- Closes the top of a centrifuge basket inward, so that the spinning charge can't climb out. Hands reach through it and carry the 8 kg basket by it.
- Datum: the shell's top edge at its 300 mm bore. From there the edge falls outward at 15° to a register 305 mm across, with a 1 mm chamfer between them.
- The register ends 15.8 mm below the datum, at a step out to 306 mm.
- Eight 3 mm rivets cross the joint 8 mm below the datum, at 2.5° and every 45° on.
- Opening: 200 to 240 mm.
- Lid: 32 mm above the datum. Casing bore: 350 mm.
- The charge lifts the ring with 7.2 kN at 3,000 rpm.
- The shell is stainless 304; cleaning is by water, ethanol and steam.
- Yearly need: 60.

A shallow cone with a skirt is a natural shape for spinning, and 60 a year would not repay a press tool. It is 304, like the shell it is welded to.

The cone slopes at 15°, so its underside lies flat on the shell's edge. It reaches in to a 234 mm mouth, within the range asked, and its edges are rounded 0.8 mm for fingers.

The sheet is 2 mm. The skirt is bored after spinning to 305.1 mm, which leaves 1.45 mm of metal and 0.05 mm of play a side on the register. It ends 0.3 mm short of the shell's step, so the cone seats first. The inner corner's 1 mm radius clears the shell's chamfer, and the outer shoulder has a 4 mm radius that spins easily.

Eight 3.1 mm holes take the rivets. They would see 120 MPa from the lift, so the underside is left plain at the bore for a weld all round.

The part in CadQuery (millimetres):

```python
"""Lip ring, upright on its axis. z = 0 is the skirt's lower edge, 15.5 mm below the brief's datum.

SHELL_H, SKIRT_Z and RIVET_Z count from the shell's foot, 183 mm below that datum.
"""

from math import cos, radians, tan
import cadquery as cq

BORE_R = 150
SHELL_H = 183
REGISTER_R = 152.5  # centres the lip ring, which seats on the shell's coned top edge
FIT = 0.05  # a side
LIP_T = 2
LIP_SLOPE = 15
MOUTH_R = 117
MOUTH_ROUND = 0.8
SKIRT_Z = 167.5
SKIRT_R = 154
SKIRT_BORE_R = REGISTER_R + FIT  # bored after spinning
SKIRT_CORNER = 1
SHOULDER_BLEND = 2
RIVETS = 8
RIVET_HOLE = 3.1
RIVET_Z = 175
RIVET_ANGLE = 2.5
RIVET_ANGLES = [RIVET_ANGLE + 360 * k / RIVETS for k in range(RIVETS)]


def rise(run, angle):
    return run * tan(radians(angle))


def corner(r, z):
    return cq.selectors.NearestToPointSelector((r, z, 0))


def lip_face(skirt_r, lift=0):
    """Mouth, shoulder and skirt edge of the lip ring, on the under face that seats on the shell or lift above it."""
    seat_z = SHELL_H - SKIRT_Z + lift / cos(radians(LIP_SLOPE))
    return [*[(r, seat_z + rise(BORE_R - r, LIP_SLOPE)) for r in (MOUTH_R, skirt_r)], (skirt_r, 0)]


outer, inner = lip_face(SKIRT_R, LIP_T), lip_face(SKIRT_BORE_R)
section = (
    cq.Sketch()
    .polygon([*inner, *outer[::-1], inner[0]])
    .vertices(corner(*inner[1]))
    .fillet(SKIRT_CORNER)
    .reset()
    .vertices(corner(*outer[1]))
    .fillet(SHOULDER_BLEND + LIP_T)
    .reset()
    .vertices("<X")
    .fillet(MOUTH_ROUND)
    .reset()
)
ring = cq.Workplane("XZ").placeSketch(section).revolve(360, (0, 0, 0), (0, 1, 0))

rivet_hole = (
    cq.Workplane("YZ", origin=(SKIRT_R - 2 * LIP_T, 0, RIVET_Z - SKIRT_Z))
    .circle(RIVET_HOLE / 2)
    .extrude(3 * LIP_T)
)
for angle in RIVET_ANGLES:
    ring = ring.cut(rivet_hole.rotate((0, 0, 0), (0, 0, 1), angle))

result = ring
```
